Design the end cover over a servo motor's encoder. Fitters take it off on the machine to change the encoder, so it should come away by hand once its fasteners are loose.

Interfaces, from the cover's open mouth:
- It slides over an 84.4 mm spigot, 10 long. The spigot has a screw groove from 1.9 to 5.1 mm, 0.75 deep, and an 82 × 1.5 O-ring in a groove from 6.6 to 8.6 mm, 82 mm at its floor.
- The encoder is 58 mm in diameter and ends at 30 mm, with a 2 mm chamfer round that end. Behind it lies a loop of eight thin leads, about 30 mm deep.
- An M23 receptacle faces outward at 54 mm: 18 mm hole, M2.5 screws on a 19.8 square, screw depth 4 mm.

Surroundings: coolant mist, IP65, knocks from tools. Length is free up to 110 mm. 3,000 a year.

Knocks rule out a thin pressing, and the receptacle needs a thick flat place, so the cover is die-cast in A380. It is 69 mm long: a 94 mm skirt over the spigot, then a cup that tapers from 67 to 60 mm with walls of about 2.7 mm. The encoder clears it by about 0.9 mm. Fourteen ribs run along the cup.

The sealing bore is 84.5 mm and squeezes the O-ring from 1.5 to 1.25 mm, or 17%. Three M3 set screws at 3.5 mm enter the spigot's groove. Their holes would cut the O-ring as the cover slides over it, so the first 5.1 mm of the bore are 0.45 mm larger in radius, with a 20° ramp down to the seal.

At the receptacle the wall is about 7 mm thick, so the M2.5 holes stay blind. Its face is milled flat for the gasket.

CAD program (CadQuery, mm):

```python
"""Encoder cover."""

import math
import cadquery as cq

STOCK = 0.5                       # left on cast faces that are machined
DRAFT = 1.5
LEAD_IN = 0.5
TAP_DRILL = {2.5: 2.05, 3: 2.5, 4: 3.3, 5: 4.2, 8: 6.8, 10: 8.5}
PAD_W, PAD_EDGE, SIGNAL_TAP = 28, 14.5, (2.5, 4, 4.8)
COVER_AT = 342
COVER_END_AT = 411
ADAPTER_R = 47
COVER_RING, COVER_SEAT_L, SET_GROOVE, CORD_GROOVE = (82, 1.5), 10, (1.9, 3.2, 0.8), (6.6, 2, 1.25)
COVER_SEAT_R = COVER_RING[0] / 2 + CORD_GROOVE[2]
COVER_RELIEF, COVER_RAMP = 0.45, 20                   # the set screws' holes pass clear over the O-ring
COVER_L, SKIRT_L, CUP_R, CUP_END_R, CUP_WALL = COVER_END_AT - COVER_AT, 13, 33.5, 30, 2.7
COVER_PAD_R = 30.5
ENCODER_PLUG_AT = 396
COVER_RIBS = (39, 61, 89, 103, 117, 131, 159)         # degrees to each side of the receptacle
SET_SCREW_Z, SET_SCREW_ANGLES = SET_GROOVE[0] + SET_GROOVE[1] / 2, (-41, 79, 199)
SIGNAL_PITCH = 19.8
SIGNAL_HOLE_D = 18
SIGNAL_HOLE_DEPTH = 10


def polar(radius, angle):
    return radius * math.cos(math.radians(angle)), radius * math.sin(math.radians(angle))


def corners(x, y):
    return [(x, y), (-x, y), (-x, -y), (x, -y)]


SIGNAL_SCREWS = corners(SIGNAL_PITCH / 2, SIGNAL_PITCH / 2)
COVER_MOUTH_R, COVER_MOUTH_L = COVER_SEAT_R + COVER_RELIEF, SET_GROOVE[0] + SET_GROOVE[1]
COVER_BORE = [(COVER_MOUTH_R + LEAD_IN, 0), (COVER_MOUTH_R, LEAD_IN), (COVER_MOUTH_R, COVER_MOUTH_L), (COVER_SEAT_R, COVER_MOUTH_L + COVER_RELIEF / math.tan(math.radians(COVER_RAMP))),
              (COVER_SEAT_R, COVER_SEAT_L + 0.5), (30.5, COVER_SEAT_L + 0.5)]


def section(points):
    """A half section to revolve about Z."""
    return cq.Workplane("XZ").polyline(points).close()


def inside(contour):
    """What a boring bar clears: all inside the contour, and beyond the end at which it starts."""
    (r0, z0), z1 = contour[0], contour[-1][1]
    beyond = z0 + math.copysign(1, z0 - z1)
    return section([(r0, beyond), *contour, (0, z1), (0, beyond)])


def band(r0, r1, z0, z1):
    return section([(r0, z0), (r1, z0), (r1, z1), (r0, z1)])


def tapped(size, depth, drilled):
    """A tapped blind hole that runs down from the origin."""
    core = TAP_DRILL[size] / 2
    point = core / math.tan(math.radians(59))
    return section([(0, 0), (size / 2, 0), (size / 2, -depth), (core, -depth), (core, -drilled), (0, -drilled - point)]).revolve()


def on_side(radius, z, lean=0):
    """A plane that faces outward, lean degrees from the top toward +X."""
    x, y = polar(1, 90 - lean)
    return cq.Plane(origin=(radius * x, radius * y, z), xDir=(y, -x, 0), normal=(x, y, 0))


def receptacle_seat(plane):
    """What is milled, drilled and tapped away for an M23 receptacle whose flange lies on the plane."""
    milled = cq.Workplane(plane).center(0, PAD_EDGE - (PAD_W + 6) / 2).rect(2 * PAD_W, PAD_W + 6).extrude(5)
    bore = cq.Workplane(plane).circle(SIGNAL_HOLE_D / 2).extrude(-SIGNAL_HOLE_DEPTH)
    tap = tapped(*SIGNAL_TAP).val()
    taps = cq.Workplane(plane).pushPoints(SIGNAL_SCREWS).eachpoint(lambda loc: tap.moved(loc), True)
    return milled, bore, taps


def cast_encoder_cover():
    ceiling, pad_from = COVER_SEAT_L, ENCODER_PLUG_AT - COVER_AT - PAD_W / 2

    spots = [cq.Location(cq.Vector(*polar(38, 90 - lean), 0), cq.Vector(0, 0, 1), 90 - lean)
             for lean in (*COVER_RIBS, *(-a for a in COVER_RIBS))]
    ribs = (
        cq.Workplane("XY", origin=(0, 0, SKIRT_L - 1))
        .pushPoints(spots)
        .rect(22, 3.8)
        .extrude(COVER_L - SKIRT_L - 2, taper=1)
        .intersect(section([(0, SKIRT_L - 1), (ADAPTER_R - 0.6, SKIRT_L - 1), (ADAPTER_R - 0.6, SKIRT_L), (CUP_END_R - 0.3, COVER_L - 2), (0, COVER_L - 2)]).revolve())
    )

    # the room inside stops short of the receptacle's pad
    pad_back, pad_low = COVER_PAD_R + 2.7 - 10, pad_from - 1
    pad_block = (
        cq.Workplane("YZ")
        .polyline([(pad_back, COVER_L), (pad_back + (COVER_L - pad_low) * math.tan(math.radians(DRAFT)), pad_low),
                   (pad_back + 20, pad_low), (pad_back + 20, COVER_L)])
        .close()
        .extrude(30, both=True)
    )
    room = (
        section([(0, -1), (COVER_SEAT_R - 0.05, -1), (COVER_SEAT_R - 0.65, ceiling), (CUP_R - CUP_WALL + 1.2, ceiling), (CUP_R - CUP_WALL + 0.2, ceiling + 1),
                 (CUP_END_R - CUP_WALL + 0.2, COVER_L - 4), (CUP_END_R - CUP_WALL - 0.8, COVER_L - 3), (0, COVER_L - 3)])
        .revolve()
        .cut(pad_block)
    )

    pad = (
        cq.Workplane("XY", origin=(0, COVER_PAD_R + 1.4 - 10, SKIRT_L - 1))
        .placeSketch(cq.Sketch().rect(PAD_W + 1.5, 20).vertices().fillet(2))
        .extrude(COVER_L - SKIRT_L + 0.2, taper=1)
    )
    return (
        section([(0, -STOCK), (ADAPTER_R + 0.1, -STOCK), (ADAPTER_R - 0.25, SKIRT_L), (CUP_R, SKIRT_L), (CUP_END_R, COVER_L), (0, COVER_L)])
        .revolve()
        .edges(cq.selectors.RadiusNthSelector(1)).fillet(1)
        .faces(">Z").edges().fillet(2)
        .union(ribs)
        .union(pad)
        .cut(room)
    )


cover = cast_encoder_cover()
for profile in (band(0, 50, -2, 0), inside(COVER_BORE)):
    cover = cover.cut(profile.revolve())
for tool in receptacle_seat(on_side(COVER_PAD_R, ENCODER_PLUG_AT - COVER_AT)):
    cover = cover.cut(tool)
for a in SET_SCREW_ANGLES:
    cover = cover.cut(cq.Workplane(on_side(ADAPTER_R + 1, SET_SCREW_Z, 90 - a)).circle(3 / 2).extrude(-8))

result = cover
```
